The wing of a field-assembled drone slides up to this fairing, which fills the gap to the fuselage on the right-hand side and holds the wing's electrical sockets.

Datum: axis of the wing tube at the fuselage's middle; x outboard, y aft, z up.
- The outer face at x 112 continues the wing root: y -79 to 186, 36 thick, chord line at z -6.
- The inner side is bonded to the curved fuselage flank, along the chord line about x 84 at the front edge, 75 at y 55 and 49 at the rear edge.
- Passing through: a 27 mm tube, which ends flush with the outer face and takes the wing's 25 mm joiner, and an 8 mm rod at y 90, z -2, which runs on into the wing.
- Power socket at y 64, z 0: flange 39.1 x 12.5 x 0.8, its front face at x 104.7; body 27 x 10.5 behind it; two 3.05 mm holes, 33.3 apart, for 2.2 mm screws. It must shift 0.4 mm each way to find its plug. The plug's flange, 39.1 x 12.5, stands 0.8 mm out of the wing and needs room in front of the socket.
- Aerial socket, 6 mm across and 8 long, at y -35, z 0.
- Tube and rod carry the wing; the fairing sees about 11 N of air load.
- 120 a year.

With only air load to carry, this is a thin shape that has to fit two curved neighbours and hold four things in line. Sintered PA12 does that in one hollow piece, with no tool for a left and a right hand.

The skin is 1.2 mm thick and the outer face 2 mm, since the wing closes against it. The inner side follows the flank with 0.2 mm left for glue.

Tube and rod pass through bonded seats with 0.3 mm of play. Collars 17 mm deep steady them and give the glue some length. The power socket's pocket is 1.4 mm larger than its flange both ways. Until its two screws are tightened, their play in the flange's holes lets it shift 0.4 mm to meet its plug. They cut their own threads in 1.7 mm holes. The aerial socket is bonded in a 6.3 mm bore.

The part in build123d (millimetres):

```python
"""Starboard root fairing. The brief's datum lies at y 505, z 234 here, and X runs to port: outboard is -X, and the outer face is at x -112."""

import math
from bisect import bisect
from functools import cache
from build123d import *

NYLON_WALL = 1.2
TRIM = 0.09
PLAY = 0.3
BOND = 0.2
JOINT_Y = 915
TAIL_END = 1234
SEAM_Z = 165
POD_ROWS = [  # y, half width, bottom, widest line, top, lean of the lower sides, fullness below and above
    (0, 5, 160, SEAM_Z, 170, 0, 2, 2), (8, 16, 149, SEAM_Z, 180, 0, 2, 2), (30, 37, 135, SEAM_Z, 189, 0, 2, 2),
    (80, 66, 123, SEAM_Z, 204, 0, 2.2, 2), (160, 92, 118, SEAM_Z, 224, 0, 2.5, 2), (260, 106, 117, SEAM_Z, 240, 0, 2.8, 2),
    (360, 110, 120, SEAM_Z, 252, 1, 3.2, 2.1), (460, 105, 122, SEAM_Z, 261, 3, 3.8, 2.3), (560, 90, 120, SEAM_Z, 260, 7, 4.5, 2.6),
    (660, 75, 117, SEAM_Z, 245, 8, 5, 2.8), (780, 64, 117, SEAM_Z, 224, 5, 5, 2.7), (JOINT_Y, 55, 117, SEAM_Z, 204, 3, 4.2, 2.6),
    (1020, 48, 118, 162, 195, 1, 3, 2.4), (1130, 40, 122, 159, 191, 0, 2.3, 2.2), (TAIL_END, 29, 129, 158, 187, 0, 2, 2)]
WEB = 2
ROOT_X = 112
HALF_SPAN = 1375
CHORD_Z = 228
WING_ROWS = [  # x, leading edge, trailing edge, thickness
    (30, 425, 690, 36), (ROOT_X, 426, 691, 36), (300, 432, 694, 35), (480, 446, 700, 33), (700, 473, 707, 30), (900, 505, 714, 26), (1060, 533, 719, 23),
    (1190, 568, 724, 18), (1250, 588, 726, 15), (1290, 606, 727, 13), (1337, 640, 729, 9), (1362, 672, 730, 5), (HALF_SPAN, 712, 730, 2)]
JOINER_Y = 505
JOINER_Z = 234
SLEEVE = (27, 25.1)
ROD_Y = 595
ROD_Z = 232
ROD_D = 8
ROOT_PLUG_Y = 569
ROOT_PLUG_Z = 234
AERIAL_Y = 470
AERIAL_PLUG = (6, 8)
DSUB = (39.1, 12.5, 0.8)
DSUB_BACK = (27, 10.5, 4.5)
DSUB_HOLES = 33.3
DSUB_GAP = 6.5
DSUB_FLOAT = 1.4


def rod(start, end, d):
    """A round bar between two points."""
    way = Vector(end) - Vector(start)
    return Solid.make_cylinder(d / 2, way.length, Plane(start, z_dir=way))


def block(x0, x1, y0, y1, z0, z1):
    return Solid.make_box(x1 - x0, y1 - y0, z1 - z0, Plane((x0, y0, z0)))


def solve(function, low, high):
    """Where a function changes sign between low and high."""
    rising = function(high) > 0
    for _ in range(22):
        middle = (low + high) / 2
        low, high = (low, middle) if (function(middle) > 0) == rising else (middle, high)
    return (low + high) / 2


def loop(*runs):
    """A closed outline through runs of points: a spline through each run, and lines between them."""
    edges = []
    for run, following in zip(runs, runs[1:] + runs[:1]):
        if len(run) > 1:
            edges.append(Edge.make_spline(list(run), parameters=list(range(len(run)))))
        if (following[0] - run[-1]).length > 1e-5:
            edges.append(Edge.make_line(run[-1], following[0]))
    return Wire(edges)


class Form:
    """A body along an axis, through rows that begin with their station. It closes roundly toward the station `tip`.
    point(station, u) runs round a section as u goes from -1 to 1."""

    def __init__(self, rows, axis, tip=None, density=2.5):
        self.rows, self.axis, self.tip, self.density = rows, Vector(axis), tip, density
        self.knots = [self.pace(r[0]) for r in rows]
        rates = [[(v - u) / (q - p) for u, v in zip(a[1:], b[1:])] for a, b, p, q in zip(rows, rows[1:], self.knots, self.knots[1:])]
        self.slopes = [rates[0], *([2 * p * q / (p + q) if p * q > 0 else 0 for p, q in zip(a, b)] for a, b in zip(rates, rates[1:])), rates[-1]]

    def pace(self, station):
        return station if self.tip is None else math.copysign(abs(station - self.tip) ** 0.5, station - self.tip)

    @cache
    def row(self, station):
        """The sizes at a station, on curves that pass through the rows and never overshoot them."""
        k = min(max(bisect(self.knots, self.pace(station)) - 1, 0), len(self.rows) - 2)
        h = self.knots[k + 1] - self.knots[k]
        t = (self.pace(station) - self.knots[k]) / h
        return [(1 + 2 * t) * (1 - t) ** 2 * a + t * (1 - t) ** 2 * h * p + t * t * (3 - 2 * t) * b + t * t * (t - 1) * h * q
                for a, b, p, q in zip(self.rows[k][1:], self.rows[k + 1][1:], self.slopes[k], self.slopes[k + 1])]

    def stations(self, start, end):
        """Stations for a loft: so many to a row, and closer toward its ends and toward a round tip."""
        a, b = self.pace(start), self.pace(end)
        count = max(round(self.density * len(self.rows) * (b - a) / (self.knots[-1] - self.knots[0])), 3)
        extra = (0.3, 0.6, 1.5) if count > 6 else ()
        paces = [a + (b - a) * k / count for k in sorted([*range(count + 1), *extra, *(count - k for k in extra)])]
        return paces if self.tip is None else [self.tip + p * abs(p) for p in paces]

    def normal(self, station, u):
        across = self.point(station, u + 1e-3) - self.point(station, u - 1e-3)
        return (self.point(station + 0.05, u) - self.point(station - 0.05, u)).cross(across).normalized()

    def inner(self, station, u, inset):
        """The point of that section which lies `inset` under the surface."""
        if not inset:
            return self.point(station, u)
        normal = self.normal(station, u)
        flat = normal - self.axis * normal.dot(self.axis)
        return self.point(station, u) - flat * (inset / flat.dot(flat))

    def flank(self, station, start, end, inset=0):
        return [self.inner(station, start + (end - start) * k / 16, inset) for k in range(17)]

    @cache
    def solid(self, start, end, inset=0):
        return Solid.make_loft([self.section(s, inset) for s in self.stations(start, end)])


class Pod(Form):
    """A body along Y. Rows: y, half width, bottom, widest line, top, how far the lower sides lean in, fullness below and above (2: an ellipse)."""

    def __init__(self, rows, tip=None, draft=0, density=2.5):
        super().__init__(rows, (0, 1, 0), tip, density)
        self.draft = math.tan(math.radians(draft))

    def point(self, y, u):
        half, bottom, middle, top, lean, below, above = self.row(y)
        c, s = math.cos(math.pi * u), math.sin(math.pi * u)
        n, high, lean = (above, top - middle, 0) if s > 0 else (below, middle - bottom, lean)
        reach = (abs(c) ** n + abs(s) ** n) ** (-1 / n)
        return Vector((half - lean * (reach * s) ** 2 - self.draft * high * abs(reach * s)) * reach * c, y, middle + high * reach * s)

    def section(self, y, inset=0):
        return loop(self.flank(y, -1, 0, inset), self.flank(y, 0, 1, inset))

    def height(self, x, y, side, inset=0):
        """Z of the upper (1) or lower (-1) surface."""
        return self.inner(y, solve(lambda u: self.inner(y, u, inset).X - x, 0, side), inset).Z

    def half_width(self, y, z, inset=0):
        return self.inner(y, solve(lambda u: self.inner(y, u, inset).Z - z, -0.5, 0.5), inset).X

    def shell(self, start, end, side, wall):
        """The formed half above (1) or below (-1) the widest line."""
        def trimmed(run):
            first, last = (Vector(p.X, p.Y, SEAM_Z + side * TRIM) for p in (run[0], run[-1]))
            return [first, *run[1:-1], last]

        return Solid.make_loft([loop(trimmed(self.flank(y, 0, side)), trimmed(self.flank(y, side, 0, wall))) for y in self.stations(start + TRIM, end - TRIM)])


class Foil(Form):
    """An aerofoil along an axis. Rows: station, leading edge, trailing edge, thickness.
    level: its chord plane; camber: a share of the thickness; edge: half the trailing edge; nose_down: degrees about the middle of each chord."""

    def __init__(self, rows, axis, level=0, camber=0, edge=0.6, tip=None, nose_down=0):
        super().__init__(rows, axis, tip)
        self.up, self.level, self.camber, self.edge = self.axis.cross(Vector(0, 1, 0)), level, camber, edge
        self.slope = math.tan(math.radians(nose_down))

    def point(self, station, u):
        lead, trail, thick = self.row(station)
        s = u * u
        half = 5 * thick * (0.2969 * abs(u) - 0.126 * s - 0.3516 * s**2 + 0.2843 * s**3 - 0.1036 * s**4) + self.edge * s  # NACA four-digit
        high = self.level + math.copysign(half, u) + 6.75 * self.camber * thick * s * (1 - s) ** 2 + self.slope * (trail - lead) * (s - 0.5)
        return self.axis * station + self.up * high + Vector(0, lead + (trail - lead) * s, 0)

    def section(self, station, inset=0):
        def room(u):
            return (self.inner(station, u, inset) - self.inner(station, -u, inset)).dot(self.up) - 1.6

        nose, tail = (solve(room, 0, 0.5), solve(room, 0.5, 1)) if inset > 0 else (0, 1)
        return loop(self.flank(station, nose, tail, inset), self.flank(station, -tail, -nose, inset))

    def height(self, x, y, side, inset=0):
        """Z of the upper (1) or lower (-1) surface."""
        lead, trail, _ = self.row(x)
        return self.inner(x, side * math.sqrt((y - lead) / (trail - lead)), inset).Z

    def skin(self, start, end, side, wall):
        """The formed half above (1) or below (-1) the chord plane."""
        def outline(x):
            heel = Vector(x, self.row(x)[1], self.level)
            return loop(self.flank(x, 0, side), [heel], [heel - Vector(0, wall, 0)], self.flank(x, 0.985 * side, 0, wall))

        half = Solid.make_loft([outline(x) for x in self.stations(start, end)])
        return half & block(start + TRIM, end - TRIM, 0, 1000, *sorted(self.level + side * z for z in (TRIM, 50)))


POD = Pod(POD_ROWS, tip=-1, draft=2, density=4)
WING = Foil(WING_ROWS, (1, 0, 0), CHORD_Z, camber=0.18, edge=1, tip=HALF_SPAN + 2)
CUT = Mode.SUBTRACT
KEEP = Mode.INTERSECT


def at(origin, z=(0, 0, 1), x=None):
    return Plane(origin, x_dir=x, z_dir=z).location


def spot(place, x=0, y=0, z=0):
    return (place * Pos(x, y, z)).position


def along_x(y, z, d, reach=500):
    return rod((-reach, y, z), (reach, y, z), d)


ROOT_JOINT, AERIAL_JOINT = (at((x, y, ROOT_PLUG_Z), (-1, 0, 0), (0, 1, 0)) for x, y in ((ROOT_X - DSUB[2], ROOT_PLUG_Y), (ROOT_X, AERIAL_Y)))


def pin(place, d, start, end):
    """A cylinder on the Z axis of a place."""
    return rod(spot(place, z=start), spot(place, z=end), d)


def cuboid(place, width, length, start, end):
    """A rectangle, drawn out along the Z axis of a place."""
    return block(-width / 2, width / 2, -length / 2, length / 2, start, end).moved(place)


def socket_screws(joint):
    """On the face of the power socket's flange."""
    return [joint * Pos(x, 0, DSUB_GAP) for x in (DSUB_HOLES / 2, -DSUB_HOLES / 2)]


def socket_room(joint, depth):
    """The power socket's pocket, wide enough for it to find its plug before its two screws are tightened."""
    seat = DSUB_GAP + DSUB[2]
    return [cuboid(joint, DSUB[0] + DSUB_FLOAT, DSUB[1] + DSUB_FLOAT, -10, seat), cuboid(joint, DSUB_BACK[0] + DSUB_FLOAT, DSUB_BACK[1] + DSUB_FLOAT, 0, depth),
            *[pin(place, 1.7, 0, 7.5) for place in socket_screws(joint)]]


@cache
def make_port_root_fairing():
    with BuildPart() as seats:
        add([along_x(JOINER_Y, JOINER_Z, SLEEVE[0] + 3), along_x(ROD_Y, ROD_Z, ROD_D + 4)])
        add([cuboid(ROOT_JOINT, DSUB[0] + 4.5, DSUB[1] + 4.5, -1, 20), pin(AERIAL_JOINT, AERIAL_PLUG[0] + 3, 0, AERIAL_PLUG[1])])
        add(block(ROOT_X - 17, ROOT_X, 400, 700, 200, 260), mode=KEEP)
    with BuildPart() as fairing:
        add(WING.solid(WING_ROWS[0][0], ROOT_X))
        add(WING.solid(WING_ROWS[0][0] + 1, ROOT_X - WEB, NYLON_WALL).cut(seats.part), mode=CUT)
        add(POD.solid(410, 710, -BOND), mode=CUT)
        add([along_x(JOINER_Y, JOINER_Z, SLEEVE[0] + PLAY), along_x(ROD_Y, ROD_Z, ROD_D + PLAY)], mode=CUT)
        add([*socket_room(ROOT_JOINT, 20), pin(AERIAL_JOINT, AERIAL_PLUG[0] + PLAY, -1, 12)], mode=CUT)
    return fairing.part


piece = make_port_root_fairing()

with BuildPart() as part:
    add(piece.mirror(Plane.YZ))

result = part.part
```
